- Closes the top and the round nose of a field robot's front tub against rain, mud and maize stalks. One is needed a year.
- Datum: x forward from the axle, y left, z up from the ground.
- Tub: 212 wide, lips' top at z 123, floor's underside at z 53 with its front edge at x 13. The side walls end in half-rounds of radius 34.7 about x 15, z 88. M3 threads in the lips at x −70 and −10, y ±94.
- Bulkhead at the back, outer face at x −77.
- Battery well under the lid: mouth 172 (along y) × 30 with half-round ends, centred on x −56. The pack lifts out upwards. A foam ring on the well's rim must be held down to z 123.
- Two sonar brackets, M3 through-bolted at (−10.7, ±72.1) and (−21.6, ±67.0).
- M3 threads for later sensors at (−29, −4), (−29, 10), (2, 25) and (2, 37).

Top and nose can be one sheet, so no seam faces the stalks. I laser-cut it from 2 mm 5052, roll the nose and paint it; a single lid pays for no press tool.

The nose is rolled to 35.2 mm inside, which leaves 0.3 to 0.7 mm round the side walls for sealant. It carries on under the tub and laps the floor by 10 mm. That lap stays unsealed, so water that gets into the nose runs out.

The slot copies the well's mouth, 172 × 30, and the sheet round it presses the foam ring. At the back the lid runs to x −81, 4 mm past the bulkhead, and covers the slit above it. Lid screws and sonar bolts get 3.4 mm clearance holes. The four spare positions get 4.2 mm holes for clinch nuts, since 2 mm of aluminium is too thin for a lasting M3 thread.

CAD program (build123d, mm):

```python
"""Front lid."""

from math import radians, sin, tan
from build123d import *

HALF_WIDTH, FLOOR_Z, TOP_Z = 106, 53, 123
SHEET = 2
NOSE_X, NOSE_R = 15, (TOP_Z - FLOOR_Z) / 2
LID_NOSE_R = NOSE_R + 0.2
LID_Z, LID_END, LID_TUCK = TOP_Z + SHEET, 81, 12
SLOT_X, SLOT_LENGTH, SLOT_WIDTH = -56, 172, 30
LID_SCREWS = [(x, y) for x in (-70, -10) for y in (-94, 94)]
SPARE_SCREWS = [(-29, -4), (-29, 10), (2, 25), (2, 37)]  # they close the mounts for more sensors in the front lid
CLEAR = {2.2: 2.6, 2.9: 3.4, 3: 3.4, 4: 4.5, 5: 5.5, 6: 6.6}  # clearance holes
CLINCH_HOLE = {3: 4.2, 4: 5.4}
SONAR_X = 2
SONAR_Y = 78
SONAR_SPLAY = 25
SONAR_FOOT_SCREWS = (-14, -26)
CUT = Mode.SUBTRACT


def corners(points, radii):
    """Where each rounded corner of a polyline begins, peaks and ends."""
    points = [Vector(p) for p in points]
    for a, b, c, r in zip(points, points[1:], points[2:], radii):
        back, on = (a - b).normalized(), (c - b).normalized()
        half = radians(back.get_angle(on)) / 2
        yield b + back * (r / tan(half)), b + (back + on).normalized() * (r / sin(half) - r), b + on * (r / tan(half))


def path(points, radii):
    """Lines and tangent arcs along a polyline; radii has one value for each corner."""
    edges, here = [], Vector(points[0])
    for start, peak, end in corners(points, radii):
        if (start - here).length > 1e-4:
            edges.append(Edge.make_line(here, start))
        if (end - start).length > 1e-4:
            edges.append(Edge.make_three_point_arc(start, peak, end))
        here = end
    if (Vector(points[-1]) - here).length > 1e-4:
        edges.append(Edge.make_line(here, points[-1]))
    return edges


def bent(points, thickness, radius):
    """The section of a bent sheet about its middle line; radius is the inside one."""
    points = [Vector(p) for p in points]
    ways = [(b - a).normalized() for a, b in zip(points, points[1:])]
    lefts = [Vector(-w.Y, w.X) for w in ways]
    mitres = [lefts[0], *((a + b) / (1 + a.dot(b)) for a, b in zip(lefts, lefts[1:])), lefts[-1]]
    turns = [a.cross(b).Z > 0 for a, b in zip(ways, ways[1:])]
    left, right = ([p + m * (side * thickness / 2) for p, m in zip(points, mitres)] for side in (1, -1))
    return Face(Wire([*path(left, [radius + thickness * (not t) for t in turns]), *path(right, [radius + thickness * t for t in turns]),
                      Edge.make_line(left[0], right[0]), Edge.make_line(left[-1], right[-1])]))


def side_plane(y):
    """A sketch plane with x and z as its axes; it extrudes toward -y."""
    return Plane.XZ.offset(-y)


def slot(grow=0.0):
    """The battery slot, grown all round."""
    with BuildSketch(mode=Mode.PRIVATE) as sketch:
        with Locations((SLOT_X, 0)):
            SlotOverall(SLOT_LENGTH + 2 * grow, SLOT_WIDTH + 2 * grow, rotation=90)
    return sketch.sketch


SONARS = [Location((SONAR_X, s * SONAR_Y, LID_Z), (0, 0, s * SONAR_SPLAY)) for s in (-1, 1)]
SONAR_HOLES = [tuple((s * Pos(x, 0, 0)).position)[:2] for s in SONARS for x in SONAR_FOOT_SCREWS]
holes = [(CLEAR[3], SONAR_HOLES), (CLINCH_HOLE[3], SPARE_SCREWS)]

radius = LID_NOSE_R
top, reach = TOP_Z + SHEET / 2, NOSE_X + radius + SHEET / 2
low = top - 2 * radius - SHEET
with BuildPart() as lid:
    extrude(side_plane(0) * bent([(-LID_END, top), (reach, top), (reach, low), (NOSE_X - LID_TUCK, low)], SHEET, radius), HALF_WIDTH, both=True)
    with BuildSketch(Plane.XY.offset(TOP_Z)):
        add(slot())
        for d, places in [(CLEAR[3], LID_SCREWS), *holes]:
            with Locations(places):
                Circle(d / 2)
    extrude(amount=SHEET, mode=CUT)

result = lid.part
```
